In a foam dispensing machine, a metering pump and its geared motor face each other across a coupling, and need a common support above a spill tray. The tray lies between two parallel 60 mm square tubes, 490 mm apart face to face, with its floor 52 mm below their tops; a spill can stand 28 mm deep. Measured from the middle between pump and motor, their two brackets have M5 screws at 15 and 33 mm to either side along the shaft, each 24 mm to both sides of the shaft's line. The set weighs about 5 kg, and the motor can turn the pump with up to 30 N m. Eighty are wanted a year.

Pump and motor must stay in line and above the liquid. One plate under both does this, and it also closes the torque loop: the motor's reaction and the pump's are opposite, and cancel within the plate.

It is S235, 5 mm thick, 140 mm wide and 490 mm long, laser-cut and welded to the tubes at both ends. Set just below the tubes' tops, where their sides are still flat, it leaves over 40 mm under it, well above a 28 mm spill.

With 50 N in the middle and free ends, bending gives 50 x 490 / 4 / (140 x 5² / 6) = 10.5 MPa and a sag of 0.4 mm; the welded ends reduce both. Pump and motor sink together, so the coupling hardly notices.

The eight M5 threads are tapped after welding, so the heat cannot shift them. Tapping the plate itself avoids nuts over the tray.

The model, in CadQuery:

```python
"""Pump shelf."""

import cadquery as cq


def pm(half, centre=0):
    """Two places, either side of a centre."""
    return (centre - half, centre + half)


BAY = 490
DECK_T = 5
SHELF_HOLES = [(x, y) for x in pm(9) for y in pm(24)]
PULLEY_OFFSET = 27
PUMP_SPAN = 102
PUMP_SHELF_W = 140


def make_pump_shelf():
    """Bridges a tray, so that the pump's motor stands above any spill."""
    holes = [(x + p[0], p[1]) for x in pm(PUMP_SPAN / 2 - PULLEY_OFFSET) for p in SHELF_HOLES]
    return (
        cq.Workplane("XY")
        .rect(PUMP_SHELF_W, BAY)
        .extrude(-DECK_T)
        .pushPoints(holes)
        .hole(5)
    )


result = make_pump_shelf()
```
